- Under the cover of a robot's forearm, the leads of two wrist motors plug into the machine's harness. This part holds the four sockets and takes the strain off them.
- Seats: three M5 threads at (−16, 0), (16, 0) and (−16, −72), v up the forearm.
- Drive belts run 29 mm above the seats.
- Two six-way and two eight-way sockets snap into 1.5 mm sheet, in windows of 13.4 × 8.3 and 16.4 × 8.3 mm. They reach 9.5 mm behind the sheet, and the plugs 14 mm in front.
- Two P-clips, 12 mm wide, share the upper screws. Each holds a 13 mm bundle 14 mm outward of its screw: the harness on one side, the motor leads on the other.
- Load: plugging by hand, on a moving arm.
- 200 a year.

Harness and motor leads arrive on opposite sides, so the sockets go in an upright web between the two clips, and each bundle meets its own side of it. One fold makes that web from the same 1.5 mm sheet that the sockets snap into.

The web is 21 mm high, which leaves 8 mm under the belts. Its four windows stand in a row at 18 mm pitch, power and encoder in turn, with at least 3.1 mm of sheet between them. They lie 4.85 mm above the end of the bend, so folding does not distort them.

The head is a strip 74 × 16 mm, long enough to lie under both clips. A 6 mm relief parts it from the web, so the fold ends cleanly. The third screw, low on the foot, stops the bracket from tilting when a plug is pushed in.

Galvanised sheet, laser-cut, folded and tumbled, needs no paint.

The part in CadQuery (millimetres):

```python
"""Plug bracket."""

import math
import cadquery as cq

CLEAR = {2.5: 2.9, 3: 3.4, 4: 4.5, 5: 5.5, 6: 6.6, 8: 9, 10: 11, 12: 13.5, 16: 17.5}

BRACKET_SCREWS = [(-16, 0), (16, 0), (-16, -72)]
BRACKET_SHEET, BRACKET_HEAD, BRACKET_FOOT, BRACKET_WEB, BRACKET_HEIGHT = 1.5, (37, 8), 24, (-92, -14), 21
PLUG_WAYS = {"power": 6, "encoder": 8}
PLUG_PITCH = 3
PLUG_HEIGHT = 8
WRIST_PLUGS = [(kind, (-26 - 18 * k, 12)) for k, kind in enumerate([*PLUG_WAYS] * 2)]


def plug_half(kind):
    """Half the width of a two-row housing."""
    return PLUG_WAYS[kind] * PLUG_PITCH / 4 + 0.5


def bracket_plan(web):
    """The flat of the plug bracket, with its web reaching so far."""
    (u, v), (low, high) = BRACKET_HEAD, BRACKET_WEB
    return [(-BRACKET_FOOT, low), (web, low), (web, high), (-6, high), (-6, -v), (u, -v), (u, v), (-u, v), (-u, -v), (-BRACKET_FOOT, -v)]


def plug_window(kind):
    return 2 * plug_half(kind) + 3.4, PLUG_HEIGHT + 0.3


t = BRACKET_SHEET

# flat sheet: inner corners, then head corners, then the foot corner
flat = (
    cq.Workplane("XY")
    .polyline(bracket_plan(-2 * t))
    .close()
    .extrude(t)
    .edges("|Z")
    .edges(cq.selectors.BoxSelector((-BRACKET_FOOT - 1, BRACKET_WEB[1] - 1, -1), (-5, -BRACKET_HEAD[1] + 1, t + 1)))
    .fillet(1)
    .edges("|Z and (<X or >X)")
    .fillet(2)
    .edges("|Z")
    .edges("<Y")
    .edges("<X")
    .fillet(2)
)

# upright web with its bend, both bend radii about (-2t, 2t)
c = math.sqrt(0.5)
web = (
    cq.Workplane("XZ", origin=(0, BRACKET_WEB[1], 0))
    .moveTo(-2 * t, 0)
    .threePointArc((-2 * t + 2 * t * c, 2 * t - 2 * t * c), (0, 2 * t))
    .lineTo(0, BRACKET_HEIGHT)
    .lineTo(-t, BRACKET_HEIGHT)
    .lineTo(-t, 2 * t)
    .threePointArc((-2 * t + t * c, 2 * t - t * c), (-2 * t, t))
    .close()
    .extrude(BRACKET_WEB[1] - BRACKET_WEB[0])
)

bracket = flat.union(web)

# plug windows
for kind, seat in WRIST_PLUGS:
    bracket = bracket.cut(cq.Workplane("YZ").center(*seat).rect(*plug_window(kind)).extrude(-t))

# screw holes
bracket = bracket.cut(cq.Workplane("XY").pushPoints(BRACKET_SCREWS).circle(CLEAR[5] / 2).extrude(t))

result = bracket
```
